Please design the flap that closes a jet outlet on an underwater pool cleaner. Water leaving at about 1.4 m/s opens it. When the jet stops, it should fall shut and keep leaves out. The outlet faces outward and 31° upward.

All sizes are from the outlet's centre on the outer skin, with z outward, y up the slope and x across.
- Recess for the flap: 47 × 23.6 mm, with corners of 1 mm radius and a flat seat at z = −3.9 round a 42 × 18 mm throat.
- The frame's outer rim round the recess stands at z = 2.
- Hinge line: y = 9.3, z = −1.4. Two loose steel pins, 2 mm in diameter, each reach from x = 25.2 in to 15.2 on their side. The housing wall round the frame keeps them from sliding outward.
- Opening angle: 85°, stopped by the frame.

A person may hook a fingertip under the lower edge and pull with 15 N. The water is chlorinated and the sun strong. Annual need: 60,000.

The flap must swing freely, land flat and give a fingertip some hold. ASA is slightly denser than water, so on an upward-facing outlet it tends to close. The closing force is tiny and needs a test in water. It is injection moulded.

It is a shallow tray, 46.2 mm wide, which leaves 0.4 mm on each side for sand. Its face is about 1.9 mm thick and its side walls 1.6 mm. The hollow opens toward the jet and keeps the tray thin. It runs on into the knuckle, to y = 9.6 between x = −13 and 13, and leaves walls of 1.7 to 2.2 mm there. Without that, the knuckle would be a solid lump between its pin holes, 4.4 mm thick over 30 mm, which is likely to sink and may bow the flap. The tray's rim lies on the seat on three sides of the throat. Along the hinge a gap of 0.3 mm remains.

A knuckle of 2.2 mm radius runs along the hinge and clears the recess's straight walls by 0.3 mm. Its blind holes are 2.12 mm wide and 8 mm deep, so the pins cannot wander inward. The knuckle's ends have a chamfer of 0.6 mm, which keeps them about 0.3 mm from the recess's rounded corners too. Square ends would come within 0.1 mm of these corners, where the flap can jam. The chamfer runs on along both side edges of the face, from the knuckle to y = 4. Without it, these edges would meet the same rounded corners at about 82°, short of the 85° asked for. With it, the face first touches the frame's straight rim, at about 84°. At 85° the two would overlap by 0.05 mm, and the play of 0.06 mm round the pins takes that up.

From the hinge the face rises outward to 4.4 mm at the free edge. When the flap is open, that face meets the frame and stops it. Seven small ribs project 1.2 mm from the free edge as a finger grip.

CAD program (CadQuery, mm):

```python
"""Nozzle flap. A shallow tray in the frame's axes; its rim rests on the frame's seat."""

import cadquery as cq

DRAFT = 1
NOZZLE_MOUTH = (47, 23.6)
FLAP_SEAT = -3.9
FLAP_HINGE = (9.3, -1.4)
FLAP_KNUCKLE = 2.2
FLAP_PIN = (2, 10)


def along_x(profile, start, end):
    """A profile in y and z, extruded."""
    return cq.Workplane("YZ", origin=(start, 0, 0)).placeSketch(profile).extrude(end - start)


(y, z), half, low = FLAP_HINGE, NOZZLE_MOUTH[0] / 2 - 0.4, -NOZZLE_MOUTH[1] / 2 + 1.2
points = [(y, z + FLAP_KNUCKLE), (y - 5, z + FLAP_KNUCKLE + 1), (low, 4.4), (low - 0.2, 3),
          (low, FLAP_SEAT), (y - 3, FLAP_SEAT), (y, z - FLAP_KNUCKLE)]
profile = (
    cq.Sketch()
    .polygon(points + points[:1])
    .vertices(cq.selectors.NearestToPointSelector((*points[1], 0))).fillet(20)
    .reset()
    .vertices(cq.selectors.NearestToPointSelector((*points[2], 0))).fillet(0.8)
    .reset()
)
knuckle = cq.Workplane("YZ", origin=(-half, y, z)).circle(FLAP_KNUCKLE).extrude(2 * half)
flap = along_x(profile, -half, half).union(knuckle)

# The ends are drafted above the hinge axis and upright below it
middle, length = (low + y + 3) / 2, y - low + 5
envelope = (
    cq.Workplane("XY", origin=(0, middle, z))
    .rect(2 * half, length)
    .extrude(6 - z, taper=DRAFT)
    .union(
        cq.Workplane("XY", origin=(0, middle, FLAP_SEAT))
        .box(2 * half, length, z - FLAP_SEAT, centered=(True, True, False))
    )
)
flap = flap.intersect(envelope)

roof = cq.Sketch().polygon([(y, z + 0.4), (low, 2.5), (low, 5), (y, 5), (y, z + 0.4)])
recess = (
    cq.Workplane("XY", origin=(0, (y + low) / 2 - 0.3, FLAP_SEAT))
    .placeSketch(cq.Sketch().rect(2 * half - 3.2, y - low - 3.6).vertices().fillet(1))
    .extrude(3 - FLAP_SEAT, taper=DRAFT)
    .cut(along_x(roof, -half, half))
)
flap = flap.cut(recess)

# the hollow runs on into the knuckle, which would sink if it were solid
hollow = (
    cq.Workplane("XY", origin=(0, (y + 0.3) / 2, FLAP_SEAT))
    .rect(26, y + 0.3)
    .extrude(z + 0.4 - FLAP_SEAT, taper=DRAFT)
)
flap = flap.cut(hollow)

# A chamfer of 0.6 round the knuckle's ends and on along the face's side edges clears the recess's rounded corners
top = z + FLAP_KNUCKLE
corner = (
    cq.Workplane("XZ", origin=(0, y, 0))
    .polyline([(half + 1, top - 1.6), (half + 1, top + 1), (half - 1.6, top + 1)])
    .close()
)
side = cq.Workplane(obj=cq.Solid.extrudeLinear(corner.val(), [], cq.Vector(0, 4 - y, (y - 4) / 5)))
end = corner.revolve(180, (0, z), (-1, z))
for chamfer in (end, side):
    flap = flap.cut(chamfer).cut(chamfer.mirror("YZ"))

# finger grip
grip = cq.Workplane("XY", origin=(0, low - 0.1, 3.5)).rarray(3, 1, 7, 1).box(1.6, 2.2, 1)
flap = flap.union(grip)

# blind pin holes; the housing wall round the frame shuts the pins in
pin = cq.Workplane("YZ", origin=(-half, y, z)).circle(FLAP_PIN[0] / 2 + 0.06).extrude(FLAP_PIN[1] - 2)
flap = flap.cut(pin).cut(pin.mirror("YZ"))

result = flap
```
